An articulated robot of up to 12 kg bends in the middle by 15 degrees each way. The pivot pin between its halves must be removable from above. Depths are from the top of the rear half's upper plate.
- Upper plate: depth 0 to 6, with a 12 mm hole.
- Lower plate: depth 33 to 39, with a 12 mm hole. The two plates are already screwed together as a fork.
- Between them the front half turns on two plastic bushes, 12 mm bore, at depths 6.2 to 15.2 and 23.8 to 32.8. Their end play must not be squeezed out.
- A wall stands 10 mm behind the axis, above the upper plate.
- When the robot is lifted by one end, the joint takes 7.1 N m of tilting moment.
- It works among wet cement and is hosed down.
- Quantity: ten a year.

The tilting moment acts on the two bushes as a couple. Their middles lie 17.6 mm apart, so each takes some 400 N, or 4 MPa on 12 x 9 mm. In the pin itself, bending stays near 10 MPa. The 12 mm of the bores is ample.

The journal is turned to 11.97 mm, so that it runs freely in the bushes, and is 39 mm long, exactly the fork's height. Below it the pin steps down to an M8 thread, with a 2 mm relief where the thread ends. A washer and lock nut close on the fork and the journal's end, and leave the bushes' end play alone.

The head is 15 mm across and 4 mm high, and so keeps 2.5 mm from the wall. Two flats, 13 mm apart, take a spanner. Stainless 303 turns well and needs no coating, which would wear off in the bushes.

The part in build123d (millimetres):

```python
"""Steering pin."""

from build123d import *

LEAD_IN = 0.5
DECK = 130  # underside of the upper plate, above the ground
TRAY_T = 6
TRAY_TOP = DECK + TRAY_T
PIN_D, PIN_PLAY, PIN_HEAD, PIN_HEAD_T, PIN_FLATS, PIN_THREAD = 12, 0.03, 15, 4, 13, 13
YOKE_H = 33
YOKE_Z = DECK - YOKE_H
UP = (Align.CENTER, Align.CENTER, Align.MIN)


def turned(profile):
    """Revolves the closed (r, z) profile about z."""
    with BuildSketch(Plane.XZ) as half:
        Polygon(*profile, align=None)
    revolve(half.sketch, axis=Axis.Z)


PIN_GRIP, RELIEF_D, RELIEF_W = TRAY_TOP - YOKE_Z, 6.2, 2
PIN_PROFILE = [(PIN_HEAD / 2, 0), ((PIN_D - PIN_PLAY) / 2, 0), ((PIN_D - PIN_PLAY) / 2, LEAD_IN - PIN_GRIP), ((PIN_D - PIN_PLAY) / 2 - LEAD_IN, -PIN_GRIP),
               (RELIEF_D / 2, -PIN_GRIP), (RELIEF_D / 2, -PIN_GRIP - RELIEF_W), (4, -PIN_GRIP - RELIEF_W), (4, 1 - PIN_GRIP - PIN_THREAD), (3, -PIN_GRIP - PIN_THREAD)]

with BuildPart() as pin:
    turned([(0, PIN_HEAD_T), (PIN_HEAD / 2, PIN_HEAD_T), *PIN_PROFILE, (0, -PIN_GRIP - PIN_THREAD)])
    with Locations((0, PIN_FLATS / 2 + 2, 0), (0, -PIN_FLATS / 2 - 2, 0)):
        Box(PIN_HEAD, 4, PIN_HEAD_T, align=UP, mode=Mode.SUBTRACT)

result = pin.part
```
